- The hinge between two track links on a small indoor robot.
- Links are elastic plastic, 28.5 mm over their outer faces. The fork has a 14.2 mm gap and 1.35 mm bores; the tongue between is 13.6 wide with a 1.7 mm bore.
- The pin must sit fast in the fork and let the tongue turn through 45° many thousands of times.
- The fork bore's mouth is a funnel up to 2.3 mm across, 0.25 mm below the outer face.
- It is pressed in from one side until it stops. Neither end may project.
- Pull across the hinge: 15 N at most.
- A teacher must be able to drive it out with a punch.
- 126,000 a year; dry rooms, damp hands.

A diameter of 1.5 mm is 0.15 tight in the fork and 0.2 free in the tongue. It also carries the load: the middles of the soft fork eyes lie 21.3 mm apart, so 15 N spread over the tongue bends it with 15 × (21.3 / 4 − 13.6 / 8) = 54 N mm, or 165 MPa. A 1 mm pin would see 550 MPa, too much for soft steel.

At this number the pin is headed from C10C wire and zinc-plated against damp hands.

The 2.3 mm head, conical underneath, stops in the funnel and ends flush. With a length of 28.3 mm the tip stays 0.2 mm inside the far face, where a punch can reach it. The tip narrows to 0.8 mm, so it finds the tight second bore.

Friction alone might let it creep out. Two rolled grooves, 0.7 mm wide and 1.25 across, lie within the fork under the head, and the plastic sinks into them.

The part in build123d (millimetres):

```python
"""Track pin."""

from functools import cache
from build123d import *

PIN_D, PIN_L, PIN_HEAD_D, PIN_DOME, PIN_RIM, PIN_POINT = 1.5, 28.3, 2.3, 0.15, 0.25, (0.8, 0.8)  # point: across its tip, length
GROOVE_D, GROOVE_W, GROOVES_AT = 1.25, 0.7, (2.5, 4.7)  # the fork's rubber sinks into two grooves under the head, and keeps the pin in
PIN_PROFILE = [(0, 0), (PIN_HEAD_D / 4, 0), (PIN_HEAD_D / 2, -PIN_DOME), (PIN_HEAD_D / 2, -PIN_RIM), (PIN_D / 2, -PIN_RIM - (PIN_HEAD_D - PIN_D) / 2),
               (PIN_D / 2, PIN_POINT[1] - PIN_L), (PIN_POINT[0] / 2, -PIN_L), (0, -PIN_L)]


@cache
def make_track_pin():
    """Headed and pointed; its origin is the top of its head."""
    with BuildPart() as pin:
        with BuildSketch(Plane.XZ):
            Polygon(*PIN_PROFILE[::-1], align=None)
            with Locations([(PIN_D / 2, -z) for z in GROOVES_AT]):
                Rectangle(PIN_D - GROOVE_D, GROOVE_W, mode=Mode.SUBTRACT)
        revolve(axis=Axis.Z)
    return pin.part


result = make_track_pin()
```
